This cup holds the motor of a spinning-disc atomiser on a crop-spraying drone and leads 4 L/min of spray liquid past it as coolant; 1,200 are needed a year. Taking the shoulder of the 41 mm cap above as datum, the cap's spigot is 35.7 mm across and 10 long, with an O-ring 7.5 mm down and M3 threads on two opposite sides 3.5 mm down. The motor, 33 mm across with 2 mm chamfers, spans from 11 to 38 mm down and has an 8.9 mm neck below and two M3 threads at radius 9; its electrical plug is 6.8 mm off centre, in line with these and square to the cap's threads, so the fitter must see which way round the cup goes. The disc turns 42 mm down, the liquid must fall into its 37.6 mm mouth, and the motor's reaction is 0.25 N m at most.

Constant contact with farm chemicals and a sliding O-ring suit acetal, which takes up little water and so keeps its bore. It is moulded as a plain cup, and only the two 3.2 mm cross holes are drilled afterwards, and chamfered in the bore by a cutter that reaches in through them.

The bore starts at 36.1 mm and narrows by 0.67° a side for release. Beside the motor's foot that leaves a gap of 1.1 mm for the liquid. A flared mouth leads the O-ring in. On its way the ring slides over both cross holes, whose edges in the bore could cut it if they were sharp, so each has a 0.5 mm chamfer there. The chamfers end 5.6 mm down, clear of the ring's place at 7.5 mm. The wall is about 2.4 mm.

The 3 mm floor ends 1 mm above the disc. It has a 9 mm hole for the motor's neck, two 3.4 mm screw holes, and eight 3 mm drains at radius 16. The drains lie under the motor's chamfer, so it can't cover them, and inside the disc's mouth. Together they have 57 mm², which 4 L/min passes at 1.2 m/s.

A rib on the outside, 3 mm wide, stands 7 mm above the rim and marks the plug's side.

CAD program (build123d, mm):

```python
"""Atomiser housing. z points up, and the cap's shoulder, from which the brief measures, lies at z = -231."""

import math
from build123d import *

HOUSING_D = 41
HOUSING_TOP = -231
HOUSING_END = -272
HOUSING_FLOOR = 3
HOUSING_TAPER = (HOUSING_TOP - HOUSING_END) * math.tan(math.radians(0.6))
HOUSING_BORE = 36
CAP_SCREW = -234.5
CAP_HOLE = 3.2
CAP_CHAMFER = 0.5  # where the holes enter the bore, so that they don't cut the O-ring that slides over them
HOUSING_RIB = (2, 3, 7)  # it shows the plug's side: height, width, length above the rim
HOUSING_OUT = [(HOUSING_D / 2, HOUSING_TOP), (HOUSING_D / 2 - HOUSING_TAPER, HOUSING_END + 1), (HOUSING_D / 2 - HOUSING_TAPER - 1, HOUSING_END)]
HOUSING_IN = [(HOUSING_BORE / 2 + 0.5, HOUSING_TOP), (HOUSING_BORE / 2 + 0.05, HOUSING_TOP - 1.2), (HOUSING_BORE / 2 + 0.05 - HOUSING_TAPER, HOUSING_END + HOUSING_FLOOR),
              (4.5, HOUSING_END + HOUSING_FLOOR), (4.5, HOUSING_END)]
SPINNER_SCREW = 9
DRAIN_R = 16
DRAIN_D = 3
DRAINS = 8
HOUSING_FILLET = 0.8


def sin(degrees):
    return math.sin(math.radians(degrees))


def tan(degrees):
    return math.tan(math.radians(degrees))


def drill(d, at, way, depth):
    """A hole in the part that is being built."""
    add(Solid.make_cylinder(d / 2, depth, Plane(at, z_dir=way)), mode=Mode.SUBTRACT)


def section(outside, inside=None):
    """Half the section of a round piece, from (radius, z) along its outside and its bore."""
    inside = inside or [(0, outside[0][1]), (0, outside[-1][1])]
    return Face(Wire.make_polygon([(r, 0, z) for r, z in outside + inside[::-1]]))


def inside_corners(solid, r):
    """The hollow edges whose two faces both leave room for a fillet."""
    def room(face, edge, reach, along):
        at = edge @ along
        out = face.normal_at(at)
        foot = at + out.cross(edge % along) * reach
        return face.is_inside(foot) or solid.is_inside(foot - out * r / 3)

    sides, corners = {}, []
    for face in solid.faces():
        for edge in face.edges():
            sides.setdefault(edge, []).append((face, edge))
    for edge, two in sides.items():
        a, b = (face.normal_at(edge @ 0.5) for face, _ in (two[0], two[-1]))
        if a.cross(b).dot(edge % 0.5) < -sin(20) and all(room(*side, r * tan(a.get_angle(b) / 2), along) for side in two for along in (0.15, 0.85)):
            corners.append(edge)
    return corners


def atomiser_cup():
    high, wide, over = HOUSING_RIB
    root = HOUSING_D / 2 + 0.15  # clear of the cap
    with BuildPart() as cup:
        revolve(section(HOUSING_OUT, HOUSING_IN), Axis.Z)
        with BuildSketch(Plane.XY.offset(HOUSING_TOP)), Locations((-root - high, 0)):
            Rectangle(high + 1.5, wide, align=(Align.MIN, Align.CENTER))
        extrude(amount=HOUSING_END + 1 - HOUSING_TOP, taper=0.6)
        fillet([edge for edge in inside_corners(cup.solid(), HOUSING_FILLET) if edge.length > wide], HOUSING_FILLET)
        with BuildSketch(Plane.XY.offset(HOUSING_TOP)), Locations((-root - high, 0)):
            Rectangle(high, wide, align=(Align.MIN, Align.CENTER))
        extrude(amount=over, taper=0.6)
        with Locations((0, 0, HOUSING_END)):
            with PolarLocations(DRAIN_R, DRAINS):
                Hole(DRAIN_D / 2, HOUSING_FLOOR + HOUSING_FILLET)  # the liquid cools the potted motor and drains into the disc
            with PolarLocations(SPINNER_SCREW, 2):
                Hole(1.7, HOUSING_FLOOR)
    return cup.part


with BuildPart() as housing:
    add(atomiser_cup())
    drill(CAP_HOLE, (0, -HOUSING_D, CAP_SCREW), (0, 1, 0), 2 * HOUSING_D)
    mouth = CAP_HOLE / 2 + CAP_CHAMFER  # the chamfer's radius at the bore
    for side in (1, -1):
        add(Solid.make_cone(mouth + 1, mouth - 1, 2, Plane((0, side * (HOUSING_BORE / 2 - 1), CAP_SCREW), z_dir=(0, side, 0))), mode=Mode.SUBTRACT)

result = housing.part
```
